A guarded robot cell needs a window in the upper front of its aluminium frame, through which people watch the work.

- The opening is 890 wide and 1,285 high. Measure from its lower left corner.
- M6 threads lie 17 mm inside the opening's edge: on both uprights at heights of 76, 435, 850 and 1,209, and at x = 445 at bottom and top.
- A bracket fills each corner, up to a line that meets the two sides 51 mm from the corner.
- From the threads' faces to the frame's outer face there are 10 mm, screw heads included. The screws have a washer 1.6 thick and a head 3.3 high.
- It must stop a 1 kg plastic shell thrown at 2 m/s, without splinters.
- The hall's temperature moves by 15 K.
- Ten a year.

The window has to be clear and tough, and fit a shallow recess. Polycarbonate gives under a 2 J knock where acrylic may crack at its screw holes. A 5 mm sheet with washer and head takes 5 + 1.6 + 3.3 = 9.9 of the 10 mm.

A router cuts the outline and all ten holes in one clamping, with no tool to pay for. The sheet is 884 x 1,279, which leaves 3 mm to the frame all round. Each corner is cut off by 49 mm, so its edge passes the bracket by 2.8 mm.

The holes are 7 mm for M6. Polycarbonate grows about 42 millionths per kelvin more than aluminium. Over the 710 mm from the middle to the furthest screw, 15 K makes 0.45 mm, just within the 0.5 mm of play.

The part in build123d (millimetres):

```python
"""Front upper pane."""

from typing import NamedTuple
from build123d import *

DOWN = (Align.CENTER, Align.CENTER, Align.MAX)
PITCH = {3: 0.5, 4: 0.7, 5: 0.8, 6: 1, 8: 1.25, 10: 1.5, 12: 1.75, 16: 2, 22: 1.5}
CORE = {3: 2.5, 4: 3.3, 5: 4.2, 6: 5, 8: 6.8, 10: 8.5, 12: 10.2, 16: 14}
LENGTH, WIDTH = 1570, 1300
DECK_Z = 175
BAR = 45  # slotted profile 45 x 45, slot 10
TOP_Z, WAIST_Z, SHELF_Z = 2345, 1015, 1880  # top faces of the rails
MID_X, JAMB_X = 935, 1028  # left faces of the front middle post and of the door's jamb
DOOR_GAP = 7
PANE_T = 5
PANE_GAP = 3
PANE_NOTCH = 52
BLOCK_HOLE = 17
GLAND_HOLE = 25
SHELF_T = 3
CAB_Y = 125
CAB_WIDTH = 970
CAB_H = 601
SHEET_T = 2
PLINTH_H = 100
TORCH_POST_L = 430


class Holes(NamedTuple):
    """Like holes. Each place lies in the mouth, its z pointing out of the piece."""
    places: list
    d: float
    depth: float
    thread: float = 0  # tapped length; d is then the thread's size
    sink: float = 0  # countersink, across
    seat: tuple = ()  # counterbore: across, deep
    reamed: bool = False
    through: bool = False
    fine: float = 0  # the pitch, if it isn't the coarse one

    pitch = property(lambda s: s.fine or PITCH[s.d])
    core = property(lambda s: s.d - s.fine if s.fine else CORE[s.d])


def bore(*patterns, lead=0.3):
    for h in patterns:
        with Locations(*(p * Pos(0, 0, lead) for p in h.places)):
            Cylinder((h.core if h.thread else h.d) / 2, h.depth + lead, align=DOWN, mode=Mode.SUBTRACT)
            if h.thread:
                Cylinder(h.d / 2, h.thread + lead, align=DOWN, mode=Mode.SUBTRACT)
            if h.sink:
                Cone(h.d / 4, h.sink / 2 + lead, h.sink / 2 + lead - h.d / 4, align=DOWN, mode=Mode.SUBTRACT)
            if h.seat:
                Cylinder(h.seat[0] / 2, h.seat[1] + lead, align=DOWN, mode=Mode.SUBTRACT)


RAIL_Z, ROOF_Z = DECK_Z + BAR, TOP_Z - BAR  # over the bottom rails, under the top rails
DOOR_X, DOOR_Z = (BAR + DOOR_GAP, JAMB_X - DOOR_GAP), (DECK_Z + DOOR_GAP, ROOF_Z - DOOR_GAP)
PROFILES = {
    "Corner post": TOP_Z - DECK_Z, "Door jamb": ROOF_Z - DECK_Z, "Middle post": ROOF_Z - RAIL_Z, "Long rail": LENGTH - 2 * BAR, "Cross rail": WIDTH - 2 * BAR,
    "Chamber rail": MID_X - BAR, "Bay rail": LENGTH - MID_X - 2 * BAR, "Rear rail": LENGTH - JAMB_X - 2 * BAR, "Door stile": DOOR_Z[1] - DOOR_Z[0],
    "Door rail": DOOR_X[1] - DOOR_X[0] - 2 * BAR, "Shelf side rail": LENGTH - MID_X, "Shelf cross rail": WIDTH - 4 * BAR, "Roof beam": JAMB_X - BAR, "Torch post": TORCH_POST_L}


class Pane(NamedTuple):
    """An opening, and its blocks: up both sides, and along its bottom and its top."""
    w: float
    h: float
    sides: tuple
    bottom: tuple = ()
    top: tuple = ()
    notched: tuple = (0, 1, 2, 3)
    cuts: tuple = ()  # (x0, x1, height) out of its lower edge
    glands: tuple = ()

    def blocks(self):
        """(x, y, the way into the opening)"""
        return [*((0, y, (1, 0)) for y in self.sides), *((self.w, y, (-1, 0)) for y in self.sides), *((x, 0, (0, 1)) for x in self.bottom), *((x, self.h, (0, -1)) for x in self.top)]


UPPER_H, LOWER_H, DOOR_W = ROOF_Z - WAIST_Z, WAIST_Z - BAR - RAIL_Z, PROFILES["Door rail"]
CHAMBER_W, BAY_W, SIDE_W, REAR_W = (PROFILES[n] for n in ("Chamber rail", "Bay rail", "Cross rail", "Rear rail"))
END_BLOCK = 76


def spread(length, count):
    """Blocks near both ends and evenly between."""
    return tuple(END_BLOCK + k * (length - 2 * END_BLOCK) / (count - 1) for k in range(count))


UPPER_BLOCKS = (END_BLOCK, 435, UPPER_H - 435, UPPER_H - END_BLOCK)
THIRDS = (400, SIDE_W - 400)
END_LOWER_H, CAB_TOP = WAIST_Z - BAR - DECK_Z, PLINTH_H + CAB_H + 2 * SHEET_T
CAB_OPENING = (WIDTH - BAR - CAB_Y - CAB_WIDTH - 5, WIDTH - BAR - CAB_Y + 10)
DOOR_UPPER_H, DOOR_LOWER_H = DOOR_Z[1] - BAR - WAIST_Z, WAIST_Z - 2 * BAR - DOOR_Z[0]
PANES = {
    "Front upper pane": Pane(CHAMBER_W, UPPER_H, UPPER_BLOCKS, (CHAMBER_W / 2,), (CHAMBER_W / 2,)),
    "Front lower pane": Pane(CHAMBER_W, LOWER_H, (LOWER_H / 2,), spread(CHAMBER_W, 3), (END_BLOCK, CHAMBER_W / 2)),
    "Bay upper pane": Pane(BAY_W, UPPER_H, UPPER_BLOCKS),
    "Bay lower pane": Pane(BAY_W, LOWER_H, spread(LOWER_H, 3)),
    "Side upper pane": Pane(SIDE_W, UPPER_H, UPPER_BLOCKS, THIRDS, THIRDS),
    "Side lower pane": Pane(SIDE_W, LOWER_H, (LOWER_H / 2,), (END_BLOCK, *THIRDS, SIDE_W - END_BLOCK), THIRDS),
    "Door upper pane": Pane(DOOR_W, DOOR_UPPER_H, spread(DOOR_UPPER_H, 3), (DOOR_W / 2,), (DOOR_W / 2,)),
    "Door lower pane": Pane(DOOR_W, DOOR_LOWER_H, spread(DOOR_LOWER_H, 2), (DOOR_W / 2,), (DOOR_W / 2,), (0, 1)),
    "Rear upper pane": Pane(REAR_W, UPPER_H, spread(UPPER_H, 3), notched=(0, 1, 2, 3)),
    "Rear lower pane": Pane(REAR_W, LOWER_H, spread(LOWER_H, 2), notched=(0, 1)),
    "End pane": Pane(SIDE_W, ROOF_Z - SHELF_Z - SHELF_T, spread(ROOF_Z - SHELF_Z - SHELF_T, 2), notched=(2, 3)),
    # Closes the operator's end round the cabinet, and leaves the supply lines a slot of 20
    "End lower pane": Pane(SIDE_W, END_LOWER_H, spread(END_LOWER_H, 3), top=THIRDS, notched=(2, 3), glands=tuple((x, CAB_TOP + 45) for x in (150, 300, 940)),
                           cuts=((*CAB_OPENING, CAB_TOP + 5), (CAB_OPENING[1] - 10, SIDE_W + 10, 20)))}


def pane_holes(pane):
    return Holes([Pos(x + u * BLOCK_HOLE, y + v * BLOCK_HOLE, PANE_T) for x, y, (u, v) in pane.blocks()], 7, PANE_T)


name = "Front upper pane"

pane = PANES[name]
with BuildPart() as sheet:
    with BuildSketch() as plan:
        with Locations((pane.w / 2, pane.h / 2)):
            Rectangle(pane.w - 2 * PANE_GAP, pane.h - 2 * PANE_GAP)
        corners = [(0, 0), (pane.w, 0), (pane.w, pane.h), (0, pane.h)]
        chamfer([plan.vertices().sort_by_distance(Vector(corners[k]))[0] for k in pane.notched], PANE_NOTCH - PANE_GAP)
        for x0, x1, height in pane.cuts:
            with Locations(((x0 + x1) / 2, 0)):
                RectangleRounded(x1 - x0, 2 * height, 4, mode=Mode.SUBTRACT)
        for at in pane.glands:
            with Locations(at):
                Circle(GLAND_HOLE / 2, mode=Mode.SUBTRACT)
    extrude(amount=PANE_T)
    bore(pane_holes(pane))

result = sheet.part
```
